Two 120 V leads cross above a 12 V winding in open slots in a plastic flange. Something has to close those slots from below.

Datum: the coil's axis, at the flange's underside. The slots are 2.6 mm wide and run from (22.5, 11.9) and (28.5, -14.7) to the flange's edge at x = 45.9, y = ±22.8 mm. The 120 V winding is already in place: 61 mm in x, 49.4 mm in y, 10 mm corners. The 12 V winding is wound afterwards against the part's underside and reaches x = 40 and y = ±30.3.

The part goes in from the +x side, over the finished 120 V winding. Any thickness is lost to the 12 V winding. It must stand 1,500 V AC, 105 °C and the pressure of 1.5 mm wire. We need 30,000 a year.

A flat sheet does this, cut on a steel-rule die. Aramid paper keeps its strength well above 105 °C and resists being cut by the wire. At 0.5 mm thick it costs the winding little height.

The outline is a U. Its opening follows the 120 V winding, so it slides in from +x until it seats against that winding's end. Two arms, 3.3 mm wide, run back along the sides to x = 16 and keep it square while the next winding goes on.

It is 56 mm wide, which passes the outer edge of each slot by about 5 mm where it covers them. Its front edge lies at x = 43, 3 mm beyond the last 12 V turn, so no turn looks straight up into a slot.

CAD program (build123d, mm):

```python
"""Slot cover. Closes the primary's lead slots from below, where they cross the upper secondary.

z = 0 is the cover's underside, 0.5 mm below the flange's; x and y are the brief's.
"""

from build123d import *

PRIMARY = (30.5, 24.7, 10)
PAPER_T = 0.5
COVER_BACK, COVER_FRONT, COVER_W = 16, 43, 56


def outline(half_l, half_w, radius, tent=0):
    """One turn of the coil, lifted toward -x by tent."""
    with BuildSketch() as turn, Locations((-tent / 2, 0)):
        RectangleRounded(2 * half_l + tent, 2 * half_w, radius)
    return turn.sketch


with BuildPart() as cover:
    with BuildSketch():
        with Locations((COVER_BACK, 0)):
            Rectangle(COVER_FRONT - COVER_BACK, COVER_W, align=(Align.MIN, Align.CENTER))
        add(outline(*PRIMARY), mode=Mode.SUBTRACT)
    extrude(amount=PAPER_T)

result = cover.part
```
